A robot's thumb has two small servos, and this part holds them together as its middle bone. Each robot has two thumbs, so 100 a year.

Datum: the base joint's axis (z 0). The tip joint's axis is parallel to it, 54 mm further out. Both run along y.

- **Servos:** each case is 20 mm wide in x, 11 mm thick in y, and ends 26 mm from its output axis. One output is on each joint axis, and the cases point toward each other.
- **Threads:** each case has one M2.5 thread in a narrow side, 18 mm from its axis: on the +x side for the base servo, on the -x side for the tip servo.
- **Neighbours:** the yoke and the thumb tip swing within 8.5 mm of their axes.
- **Leads:** 1 mm wires reach both servos between their rear ends.

A servo gives 1.1 N m at peak. Indoor use.

The two cases point at each other with 2 mm between them, so a rectangular sleeve round both makes the bone. It is printed in tough resin: the load is small, and the shape can change with the hand.

The bore is 20.3 x 11.3 mm, which lets the servos slide in from the ends. With 2.6 mm walls the outside is 25.5 x 16.5 mm. A full 1.1 N m bends that section with only about 1 MPa.

The sleeve stops 9.5 mm from each axis, so the neighbours swing past with 1 mm to spare. It still grips 16.5 mm of each case.

One M2.5 screw keeps each servo from sliding out. A small pad inside the wall touches the case at that point, so the screw doesn't pull the wall in, and its head is nearly flush. A 2.5 mm hole halfway along lets the leads into the gap.

CAD program (FreeCAD, mm):

```python
"""Thumb body. A sleeve round the thumb's two servos, which lie back to back."""

import FreeCAD as App
import Part
from FreeCAD import Vector

X, Y = Vector(1, 0, 0), Vector(0, 1, 0)

CLEAR = {2: 2.4, 2.5: 2.9, 3: 3.4, 4: 4.5, 5: 5.5, 6: 6.6, 8: 9}
HEAD_ROOM = {2: 4.4, 2.5: 5.2, 3: 6.2, 4: 7.8, 5: 9.8, 6: 10.8}
SERVO = (20, 11, 26)
SERVO_SCREW = 18
THUMB_LENGTH = 54


def rod(at, out, d, z0, z1):
    """A cylinder along out, between two heights above at."""
    return Part.makeCylinder(d / 2, z1 - z0, at + out * z0, out)


def screw_hole(at, out, d, grip, head):
    """A clearance hole up from at through grip, with a counterbore of height head above."""
    hole = rod(at, out, CLEAR[d], 0, grip)
    return hole.fuse(rod(at, out, HEAD_ROOM[d], grip, grip + head))


def servo_screw(at):
    """The place of a servo's screw and its direction out of the servo."""
    place = at.multVec(Vector(-SERVO[0] / 2, 0, SERVO_SCREW))
    return place, at.Rotation.multVec(-X)


def thumb_servos():
    return [
        App.Placement(Vector(0, 0, 0), App.Rotation(Y, 180)),
        App.Placement(Vector(0, 0, -THUMB_LENGTH), App.Rotation()),
    ]


w, t = SERVO[0] / 2 + 0.15, SERVO[1] / 2 + 0.15

sleeve = Part.makeBox(
    2 * (w + 2.6), 2 * (t + 2.6), THUMB_LENGTH - 19,
    Vector(-w - 2.6, -t - 2.6, 9.5 - THUMB_LENGTH),
)
sleeve = sleeve.makeFillet(4, [e for e in sleeve.Edges if e.BoundBox.ZLength > 1])
sleeve = sleeve.makeChamfer(1.2, [e for e in sleeve.Edges if e.BoundBox.ZLength < 1])
sleeve = sleeve.cut(Part.makeBox(2 * w, 2 * t, THUMB_LENGTH, Vector(-w, -t, -THUMB_LENGTH)))

for servo in thumb_servos():
    at, out = servo_screw(servo)
    sleeve = sleeve.fuse(rod(at, out, 6, 0, 1)).removeSplitter()
    sleeve = sleeve.cut(screw_hole(at, out, 2.5, 1.5, 3))

sleeve = sleeve.cut(rod(Vector(0, 0, -THUMB_LENGTH / 2), Y, 2.5, -20, 20))  # leads

result = sleeve.removeSplitter()
Part.show(result)
```
